On a slope mower the fuel tank has to hang in front of a steel wall, over a generator that moves with the deck. Measure forward from the wall, sideways from the middle, and up from the lower wall nuts.

- Wall nuts: M6, 139 mm to each side, at heights 0 and 52.
- Tank: four M6 through its feet, 62 and 162 forward, 106 to each side. It stands 124 high with its cap, weighs 2.6 kg full, and must stay under the roof line at height 198.
- Generator and leads fill the space below up to height 50, within 115 of the middle.
- Outside them the brakes of the two drive motors, 92 across, reach in to 130 from the middle. Their axis lies 138 forward at height -12.
- The rocking engine reaches back to 194 forward of the wall.
- A fuel-hose clip needs an M6 hole on the left, 167 forward at height 55.
- The leads need a place for cable ties on each side, 66 forward at height 8.
- Shocks of 5 g, fuel splashes, vibration.
- 300 a year.

Only one end can be held, so the shelf is a cantilever and needs depth, yet the middle below it is taken. A channel open at the bottom gives both. It is 2 mm S235, laser cut, with a flat top 248 mm wide and sides 89 mm deep that pass outside the leads and 6 mm inside the brakes.

The top lies at height 73. That is 21 mm over the leads and puts the tank's cap 1 mm under the roof line. The front edge stops 190 mm from the wall, 4 mm behind the rocking engine.

Each side ends in an ear turned outward for two M6 bolts, where a spanner reaches them. At 5 g the tank and shelf, about 4 kg, bring 4 × 9.81 × 5 × 0.11 = 22 N m, about 210 N on each upper bolt. The ears are folded before the sides. An upright slot is cut in each side for the leads' cable ties, and the hose clip's hole is in the left one.

The model, in build123d:

```python
"""Tank shelf. Bridges the generator and carries the tank.

x runs to the rear, y to the right, z up, from the mower's origin. The wall is at x = 332 and the lower wall nuts
at z = 382, so the brief's forward is 332 - x and its height is z - 382."""

from build123d import *

SIDES = (-1, 1)
THIN = 2
CLEAR = {3: 3.4, 4: 4.5, 5: 5.5, 6: 6.6, 8: 9, 10: 11, 12: 13.5}  # clearance holes, ISO 273
BOX_X = 332
SHELF_X, SHELF_HALF, SHELF_TOP, SHELF_LOW, SHELF_BOLT_Y, SHELF_BOLT_Z = 142, 124, 455, 366, 139, (382, 434)  # its front edge leaves the engine room to rock with the deck
SHELF_SLOT_AT, SHELF_SLOT, HOSE_CLIP_AT = (266, 390), (25, 6), (165, 437)
TANK_EAR_X = (170, 270)
TANK_EAR_Y = 106
LOW = (Align.CENTER, Align.CENTER, Align.MIN)
X, Y, Z = Vector(1, 0, 0), Vector(0, 1, 0), Vector(0, 0, 1)


def facing(point, way):
    """A place at the point whose z axis runs the given way."""
    return Plane(point, x_dir=Y if abs(way.X) > 0.9 else X, z_dir=way).location


def near(sketch, *points):
    return [sketch.vertices().sort_by_distance((*p, 0))[0] for p in points]


def folded(plane, line, t, r=None):
    """The section of a bent sheet that lies to the left of the line."""
    ways = [(Vector(b) - Vector(a)).normalized() for a, b in zip(line, line[1:])]
    left = [Z.cross(w) for w in ways]
    back = [tuple(Vector(p) + (a + b) * (t / (1 + a.dot(b))))[:2] for p, a, b in zip(line, left[:1] + left, left + left[-1:])]
    with BuildSketch(plane) as section:
        Polygon(*line, *back[::-1], align=None)
        for front, behind, a, b in zip(line[1:], back[1:], ways, ways[1:]):
            outer, inner = (front, behind) if a.cross(b).Z > 0 else (behind, front)
            fillet(near(section, inner), r or t)
            fillet(near(section, outer), (r or t) + t)
    return section.sketch


def drill(points, way, d, depth):
    with Locations(*[facing(p, way) for p in points]):
        Cylinder(d / 2, depth, align=LOW, mode=Mode.SUBTRACT)


SHELF_BOLT_AT = [(s * SHELF_BOLT_Y, z) for s in SIDES for z in SHELF_BOLT_Z]
TANK_EAR_AT = [(x, s * TANK_EAR_Y) for x in TANK_EAR_X for s in SIDES]

with BuildPart() as part:
    root = BOX_X - 4 * THIN
    line = [(SHELF_HALF, SHELF_LOW), (SHELF_HALF, SHELF_TOP), (-SHELF_HALF, SHELF_TOP), (-SHELF_HALF, SHELF_LOW)]
    extrude(folded(Plane.YZ.offset(SHELF_X), line, THIN), root - SHELF_X)
    for s in SIDES:
        ear = [(root, s * SHELF_HALF - s * THIN), (BOX_X, s * SHELF_HALF - s * THIN), (BOX_X, s * (SHELF_BOLT_Y + 11))]
        extrude(folded(Plane.XY.offset(SHELF_LOW), ear[::s], THIN), SHELF_TOP - SHELF_LOW - 4 * THIN)
    drill([(BOX_X - THIN, *p) for p in SHELF_BOLT_AT], X, CLEAR[6], THIN)
    drill([(*p, SHELF_TOP - THIN) for p in TANK_EAR_AT], Z, CLEAR[6], THIN)
    drill([(HOSE_CLIP_AT[0], -SHELF_HALF, HOSE_CLIP_AT[1])], Y, CLEAR[6], THIN)
    with BuildSketch(Plane.XZ), Locations(SHELF_SLOT_AT):
        SlotOverall(*SHELF_SLOT, rotation=90)
    extrude(amount=SHELF_HALF, both=True, mode=Mode.SUBTRACT)

result = part.part
```
